Each of a dosing pump's two check valves has a 5 mm ball on a 3.8 mm seat. A loose insert must guide the ball, stop it after 1.5 mm of lift and hold the spring behind it. The seat's face is the datum. The insert lies in a 9 mm bore, and the next face is 9.5 mm away; a screwed fitting forms one of the two faces and must tighten on its own flange, never on the insert. The spring is 4 mm outside and starts on the ball 3.4 to 3.5 mm from the datum, with about 5 mm of fitted length. Oil of up to 1 Pa·s passes at 1.6 ml/s and leaves through a central hole of 3.8 mm or more. It is at 60 °C and for food contact. With 300 pumps a year, 600 inserts are needed.

The insert is 9.2 mm long in a 9.5 mm space. The 0.3 mm of end play means that the fitting never clamps it; the spring pushes it home. Its outside is 8.9 mm, an easy slide in the bore.

A 5.2 mm bore guides the ball. It steps down to a 4.2 mm pocket at 4.5 mm from the datum, and the ball meets that rim after 1.5 mm of lift. The pocket's floor is at 8.5 mm, which gives the spring its 5 mm.

A ball in so close a bore would block the oil. A slot 7.2 mm long and 3 mm wide therefore runs through the whole length, past both sides of the ball and out through the end wall. The spring rests on the floor left beside it.

It is turned from 316 bar, and the slot is milled.

CAD program (CadQuery, mm):

```python
"""Valve cage. It guides the ball and stops it on the spring pocket's rim; the oil goes round both, through the slot."""

import math
import cadquery as cq

LEAD_IN = 0.4
SEAT_D = 3.8
BALL_D = 5
BALL_LIFT = 1.5
CAGE_D, CAGE_L, CAGE_GUIDE, CAGE_POCKET, CAGE_FLOOR, CAGE_WAY = 8.9, 9.5, 5.2, 4.2, 8.5, (7.2, 3)
CAGE_END_PLAY = 0.3  # the cage's mouth stands off the seat, so the fitting comes home on its flange and squeezes its ring
BALL_SEATED = math.sqrt(BALL_D**2 - SEAT_D**2) / 2
CAGE_STOP = BALL_SEATED + BALL_LIFT + math.sqrt(BALL_D**2 - CAGE_POCKET**2) / 2

result = (
    cq.Workplane("XY", origin=(0, 0, CAGE_END_PLAY))
    .circle(CAGE_D / 2)
    .extrude(CAGE_L - CAGE_END_PLAY)
    .faces(">Z")
    .edges()
    .chamfer(LEAD_IN)
    .cut(cq.Workplane("XY").circle(CAGE_GUIDE / 2).extrude(CAGE_STOP))
    .cut(cq.Workplane("XY").circle(CAGE_POCKET / 2).extrude(CAGE_FLOOR))
    .cut(cq.Workplane("XY").slot2D(*CAGE_WAY).extrude(CAGE_L))
)
```
